- Four of these tie a free-standing steel column to the floor, two in front and two behind.
- Datum: the line where the column's upright face would meet the floor, at the leg's middle.
- The face has six M10 threads: 24 mm to each side, at 161, 196 and 231 mm above the floor.
- The column stands on its own levelling feet, and its face may end up 8 mm higher or lower.
- Floor: concrete, with one M16 anchor per leg.
- A 6.35 mm rib is welded into the leg on its middle line. It ends 56 mm out from the face.
- Load: about 160 N up or down, reversing as the machine turns parts.
- Press shop, painted.
- 240 a year.

Since the column is levelled before it is tied down, the leg must fit at any height within 8 mm each way. Its six holes are therefore upright slots, 11 mm wide and 27 mm long. At 35 mm pitch, 8 mm of plate remain between them.

An L bent from 6.35 mm S235 gives a floor toe and an upright in one piece, with no weld at the corner. It is 80 mm wide, 255 mm high and reaches 110 mm out, with an inside radius of 8 mm. The laser cuts the slots and the anchor hole before bending.

The 17.5 mm anchor hole lies 82 mm out, which leaves 17 mm between its edge and the rib for a washer. Even without the rib, 160 × 76 / (80 × 6.35² / 6) gives 23 MPa in the toe. The toe's outer corners are rounded to 12 mm for passing feet.

The model, in FreeCAD:

```python
"""Column leg. Its back lies on Y = 0, and its toe points along -Y."""

import FreeCAD as App
import Part
from FreeCAD import Vector

T6 = 6.35
CLEAR = {3: 3.4, 4: 4.5, 5: 5.5, 6: 6.6, 8: 9, 10: 11, 12: 13.5, 16: 17.5, 20: 22}  # ISO 273


def grid(xs, ys):
    return [(x, y) for x in xs for y in ys]


def pair(spacing, middle=0):
    return (middle - spacing / 2, middle + spacing / 2)


def row(count, spacing, middle=0):
    return [middle + (k - (count - 1) / 2) * spacing for k in range(count)]


LEVELLING = 8  # the feet go so far up or down, and the floor brackets follow in slots
LEG_W = 80
LEG_H = 255
LEG_OUT = 110
LEG_BEND_R = 8
LEG_SCREWS = grid(pair(48), row(3, 35, 196))


def holes(diameter, points, thickness):
    """Holes through a plate that lies on Z = 0; a thread is drawn at its major diameter."""
    return [Part.makeCylinder(diameter / 2, thickness, Vector(x, y, 0)) for x, y in points]


def levelling_slots(size, points, thickness):
    """Upright slots through a plate whose back lies on Y = 0."""
    r = CLEAR[size] / 2
    slots = []
    for x, z in points:
        top, bottom = z + LEVELLING, z - LEVELLING
        a, b = Vector(x + r, 0, top), Vector(x - r, 0, top)
        c, d = Vector(x - r, 0, bottom), Vector(x + r, 0, bottom)
        wire = Part.Wire([
            Part.Arc(a, Vector(x, 0, top + r), b).toShape(),
            Part.LineSegment(b, c).toShape(),
            Part.Arc(c, Vector(x, 0, bottom - r), d).toShape(),
            Part.LineSegment(d, a).toShape(),
        ])
        slots.append(Part.Face(wire).extrude(Vector(0, -thickness, 0)))
    return slots


def fillet(shape, radius, *middles):
    """Rounds the edges that have their middles at the given points."""
    edges = [e for e in shape.Edges
             if any(e.CenterOfMass.distanceToPoint(m) < 0.001 for m in middles)]
    return shape.makeFillet(radius, edges)


section = Part.makePolygon([Vector(-LEG_W / 2, y, z) for y, z in (
    (-LEG_OUT, 0), (0, 0), (0, LEG_H), (-T6, LEG_H), (-T6, T6), (-LEG_OUT, T6), (-LEG_OUT, 0))])
leg = Part.Face(section).extrude(Vector(LEG_W, 0, 0))
leg = fillet(leg, LEG_BEND_R + T6, Vector(0, 0, 0))
leg = fillet(leg, LEG_BEND_R, Vector(0, -T6, T6))
leg = fillet(leg, 12, Vector(-LEG_W / 2, -LEG_OUT, T6 / 2), Vector(LEG_W / 2, -LEG_OUT, T6 / 2))
leg = leg.cut(levelling_slots(10, LEG_SCREWS, T6))
leg = leg.cut(holes(CLEAR[16], [(0, 28 - LEG_OUT)], T6))  # for an M16 floor anchor

result = leg
Part.show(result)
```
